- Carries a robot's wheel axle, so that the gearmotor gives only torque. Two a robot, 300 a year.
- Datum: z outward from the gearbox face; mm.
- Gearbox: 36 diameter, boss 22 x 2.5 high, four M3 threads on a 28 circle.
- Chassis wall: z 0 to 2, hole 36.6, four M4 threads at 45 along by 24 up.
- Axle: 12 mm journals for two 12 x 21 x 5 bearings, at z 4.5 to 9.5 and 22 to 27, against shoulders between them. A set screw at z 15.5 is reached from below.
- A flat cap closes the outer end at z 27.
- Wheel centre at z 38, radius 89: 108 N upward, with 54 N sideways at the floor.
- Indoors, dry.

Both bearings must share one line with the gearbox, so pilot, spigot and bearing seat are turned on one axis, from 6061-T6.

With the bearings 17.5 mm apart, the outer one takes 108 x 31/17.5 = 191 N, and 275 N more in a sideways slide. Its static rating is about 1 kN. Both sit in one straight 21 mm bore, which is simpler to size than two seats. A lip of 19.5 mm bore stops the inner bearing's outer ring at z 4.4 and leaves 0.1 mm of end float, so the cap can't squeeze the bearings.

A 22 mm recess, 3 mm deep, centres on the gearbox's boss. The 36 mm spigot enters the wall, and a 60 x 4 mm flange spreads the tilting load over it. Long M3 screws pass right through the body, with 1.8 mm of metal between them and the bearings' bore. A 5.5 mm hole in the underside admits the key for the set screw.

The model, in build123d:

```python
"""Bearing holder. z runs out along the axle from the gearbox's face; the spigot enters the chassis wall, and the pilot centres on the gearbox's boss."""

import math
from build123d import *

PLATE = 2  # thickness of the chassis wall
CLEAR = {2: 2.4, 3: 3.4, 4: 4.5, 5: 5.5}  # clearance hole for each screw size
MOTOR_D = 36
MOTOR_BOSS = 22
MOTOR_PCD = 28
BEARING_D = 21
INNER_BEARING_Z, END_FLOAT, PILOT_DEEP = 4.5, 0.1, 3
HOLDER_LENGTH, HOLDER_BORE, HOLDER_FLANGE, HOLDER_FLANGE_T, HOLDER_BOLTS = 27, 19.5, 60, 4, (45, 24)
SET_SCREW_Z = 15.5
AXLE_THREAD = 5
LIP_Z = INNER_BEARING_Z - END_FLOAT
LEAD_IN = 0.5


def on(plane, x, y, turn=0):
    """A seat at x, y of a plane."""
    way = plane.x_dir * math.cos(math.radians(turn)) + plane.y_dir * math.sin(math.radians(turn))
    return Plane(plane.from_local_coords((x, y, 0)), way, plane.z_dir)


r, flange, top, race, c = MOTOR_D / 2, PLATE + HOLDER_FLANGE_T, HOLDER_LENGTH, BEARING_D / 2, LEAD_IN
with BuildPart() as holder:
    with BuildSketch(Plane.XZ):
        Polygon((MOTOR_BOSS / 2 + c, 0), (r - c, 0), (r, c), (r, PLATE), (HOLDER_FLANGE / 2 - c, PLATE), (HOLDER_FLANGE / 2, PLATE + c), (HOLDER_FLANGE / 2, flange - c),
                (HOLDER_FLANGE / 2 - c, flange), (r, flange), (r, top - c), (r - c, top), (race + c, top), (race, top - c), (race, LIP_Z), (HOLDER_BORE / 2, LIP_Z),
                (HOLDER_BORE / 2, PILOT_DEEP), (MOTOR_BOSS / 2, PILOT_DEEP), (MOTOR_BOSS / 2, c), align=None)
    revolve(axis=Axis.Z)
    with PolarLocations(MOTOR_PCD / 2, 4, 45):
        Hole(CLEAR[3] / 2)
    with GridLocations(*HOLDER_BOLTS, 2, 2):
        Hole(CLEAR[4] / 2)
    with BuildSketch(on(Plane.XZ, 0, SET_SCREW_Z)):  # the set screw is reached from below
        Circle(CLEAR[AXLE_THREAD] / 2)
    extrude(amount=r, mode=Mode.SUBTRACT)

result = holder.part
```
